- Closes the lower half of a toy quadcopter's rim, all the way round, and lets the lights behind it shine out softly.
- Heights are from the floor and radii from the craft's middle.
- Lower shell: a flat disc of radius 78.4 mm, from z 21 to z 21.7.
- Upper shell: rim of outer radius 80, lower face at z 25. Above that face is a groove between radius 78.45 and 79.25; 24 ribs form its inner side and its roof at z 26.2.
- LEDs stand on the disc out to radius 77.25.
- The two shells are screwed together after this piece is in place; it must come out again for repair.
- It is among the first things to touch a wall: 75 g at 2 m/s, or 0.15 J. Dry rooms.
- 100,000 a year.

The shells already close on this piece from above and below, so it needs no fasteners. A flange, 1 mm wide and 0.7 mm thick, lies on the lower disc at z 21.7, and the upper shell bears on the top face at z 25. The flange's inner edge, at radius 77.6, stays 0.35 mm clear of the LEDs.

A tongue 0.55 mm thick rises 1 mm into the upper shell's groove. It keeps the thin ring round and carries a knock into the shell instead of letting the seam spring open. Its tip is bevelled to find the groove.

I mould it in smoked PP, which passes the light and bends under a bump. The wall is 0.8 mm at the foot and grows to about 1.4 mm at the seam, because the outside leans out from radius 79.4 to 80 while the inside stays nearly upright. The outward lean also releases it from the mould.

The part in FreeCAD (millimetres):

```python
"""Rim band. The lower half of the rim, smoked so that the light strip shines through it."""

import FreeCAD as App
import Part
from FreeCAD import Vector

WALL = 0.7  # shells of PP, which fills thinner than the ABS of such toys
BAND_WALL = 0.8
RIM_R = 80
RIM_TUCK = 0.6
SEAM_BREAK = 0.2
RIM_LOW = 21
SEAM = 25
TONGUE_THICK = 0.55
TONGUE_HIGH = 1
PAN = RIM_LOW + WALL


def profile(points):
    """A closed outline in the XZ plane."""
    corners = [Vector(x, 0, z) for x, z in points]
    return Part.Face(Part.makePolygon(corners + corners[:1]))


foot, tip = RIM_R - RIM_TUCK - BAND_WALL, SEAM + TONGUE_HIGH
lap = foot + TONGUE_THICK
section = profile([
    (foot, RIM_LOW), (RIM_R - RIM_TUCK, RIM_LOW), (RIM_R, SEAM - SEAM_BREAK), (RIM_R - SEAM_BREAK, SEAM),
    (lap, SEAM), (lap - 0.01, tip - 0.4), (lap - 0.25, tip), (foot + 0.01, tip),  # tongue between the upper shell's wall and its ribs
    (foot - 0.03, PAN + WALL), (foot - 1, PAN + WALL), (foot - 1, PAN), (foot, PAN),  # flange that lies on the lower shell
])
band = section.revolve(Vector(0, 0, 0), Vector(0, 0, 1), 360)

# outer bottom edge
low_edge = [e for e in band.Edges
            if isinstance(e.Curve, Part.Circle)
            and abs(e.Curve.Radius - (RIM_R - RIM_TUCK)) < 1e-4
            and abs(e.Curve.Center.z - RIM_LOW) < 1e-4]
band = band.makeFillet(0.4, low_edge)

result = band
Part.show(result)
```
